Tennis balls, up to 68.6 mm and 59 g, fall from a fixed hopper, and this part guides them onto the ramp of a launching head. It pans with the head. Datum: where pan and tilt axes cross; x right, y rearward, z up.
- The drop hole, 78 mm wide, is at x 6.5, y 128, z 143. It stays still while this part swings 14° each way.
- A gearmotor hangs overhead at z 110.
- The ramp spans x -42.5 to 35. Its rear end swings from z 59 down to -48, and reaches back to y 157. No ball may slip out behind it.
- The head's side plate, x 39.5 to 45.5, sweeps a radius of 109.
- Fixing: two M4 posts on the right, ending at x 41.5, at y 134, z 4 and 44. A driver can only come from the left.
- 1,500 a year.

The ramp falls toward the front, where the balls roll off into the head, so I need only two cheeks and a back: a channel of 1.5 mm 5052, laser-cut and bent. A falling ball weighs only 59 g, so stiffness in handling decides the thickness.

The back stands at y 176. The gap to the ramp's end is then at most about 31 mm, under half a ball, at every elevation. The cheeks start at y 112, just behind the side plate's sweep, and are 84.5 mm apart.

Seen from the funnel, the drop hole wanders from 25 mm left to 37 mm right, because it is off centre. So the top edges flare outward by 35 degrees, with a 50 mm lip on the right and only 16 on the left. They reach to about 70 and 55 mm. The lips end at z 106, under the gearmotor.

The right cheek has two 4.5 mm holes for the posts. Opposite them, 9 mm holes in the left cheek let the screws and driver through. The lips are bent first, then the cheeks.

CAD program (CadQuery, mm):

```python
"""Funnel. Pans with the head but does not tilt, and closes the ramp in at the sides and the back at every elevation; the holes on the left are the driver's way to those on the right."""

from math import asin, atan2, cos, hypot, radians, sin, tan
import cadquery as cq

CLEAR_M4 = 4.5
BRACKET_T = 1.5
WALL = 3
HEAD_IN = 39.5
HOUSING_X = HEAD_IN + WALL
RIGHT_ARM_X = 76.5
FUNNEL_POST_L, FUNNEL_HOLES = 35, [(134, 4), (134, 44)]
FUNNEL_RIGHT, FUNNEL_LEFT, FUNNEL_FRONT, FUNNEL_BACK = RIGHT_ARM_X - FUNNEL_POST_L - BRACKET_T, HOUSING_X + 2, 112, 176  # inner faces
FUNNEL_BOTTOM, FUNNEL_TOP, FUNNEL_FLARE = -35, 106, 35
FUNNEL_LIPS = {"right": (50, 156), "left": (16, 146)}  # length, and where the top edge ends at the rear


def polar(r, angle, centre=(0, 0)):
    return centre[0] + r * cos(radians(angle)), centre[1] + r * sin(radians(angle))


def bend(plane, radius, thickness, start, angle, length):
    """The bend zone of a sheet: a ring sector about the plane's normal, from the angle start."""
    outer, middle, end = radius + thickness, start + angle / 2, start + angle
    return (
        cq.Workplane(plane)
        .moveTo(*polar(radius, start))
        .lineTo(*polar(outer, start))
        .threePointArc(polar(outer, middle), polar(outer, end))
        .lineTo(*polar(radius, end))
        .threePointArc(polar(radius, middle), polar(radius, start))
        .close()
        .extrude(length)
    )


def funnel_cheek(half, lip_l, lip_y, hole_d):
    """The funnel's right side, from the middle of its back: a cheek with a flared lip."""
    t, y, r = BRACKET_T, FUNNEL_BACK - BRACKET_T, 10
    knee, root = FUNNEL_TOP - lip_l * cos(radians(FUNNEL_FLARE)) - 2, y - 4
    lip_root = polar(t, 180 - FUNNEL_FLARE, (half + 2 * t, knee))
    lip_plane = cq.Plane((lip_root[0], 0, lip_root[1]), (0, 1, 0), (cos(radians(FUNNEL_FLARE)), 0, -sin(radians(FUNNEL_FLARE))))

    cheek = (
        cq.Workplane("YZ", origin=(half, 0, 0))
        .polyline([(FUNNEL_FRONT, FUNNEL_BOTTOM), (y, FUNNEL_BOTTOM), (y, knee - 4), (root, knee - 4), (root, knee), (FUNNEL_FRONT, knee)])
        .close()
        .pushPoints(FUNNEL_HOLES)
        .circle(hole_d / 2)
        .extrude(t)
        .edges("|X").edges("<Y").edges("<Z")
        .fillet(r)
    )
    lip_bend = bend(cq.Plane((half + 2 * t, root, knee), (1, 0, 0), (0, -1, 0)), t, t, 180 - FUNNEL_FLARE, FUNNEL_FLARE, root - FUNNEL_FRONT)

    # the lip's rear edge runs from the root, tangent to the rounding at (lip_y - 4, lip_l - 4)
    dy, dz = lip_y - 4 - root, lip_l - 4
    slope = atan2(dz, dy) - asin(4 / hypot(dy, dz))
    lip_outline = (
        cq.Sketch()
        .polygon([(FUNNEL_FRONT, 0), (root, 0), (root + lip_l / tan(slope), lip_l), (FUNNEL_FRONT, lip_l), (FUNNEL_FRONT, 0)])
        .vertices(">Y")
        .fillet(4)
    )
    lip = cq.Workplane(lip_plane).placeSketch(lip_outline).extrude(-t)

    back_bend = bend(cq.Plane((half - t, y, FUNNEL_BOTTOM), (1, 0, 0), (0, 0, 1)), t, t, 0, 90, knee - 4 - FUNNEL_BOTTOM)
    back = (
        cq.Workplane("XZ", origin=(0, FUNNEL_BACK, 0))
        .polyline([(0, FUNNEL_BOTTOM), (half - t, FUNNEL_BOTTOM), (half - t, knee - 4), (half - 3 * t, knee - 4), (half - 3 * t, FUNNEL_TOP), (0, FUNNEL_TOP)])
        .close()
        .extrude(-t)
        .edges("|Y").edges(">Z").edges(">X")
        .fillet(4)
    )
    return cheek.union(lip_bend).union(lip).union(back_bend).union(back)


right = funnel_cheek(FUNNEL_RIGHT, *FUNNEL_LIPS["right"], CLEAR_M4)
left = funnel_cheek(FUNNEL_LEFT, *FUNNEL_LIPS["left"], 9).mirror("YZ")

result = right.union(left)
```
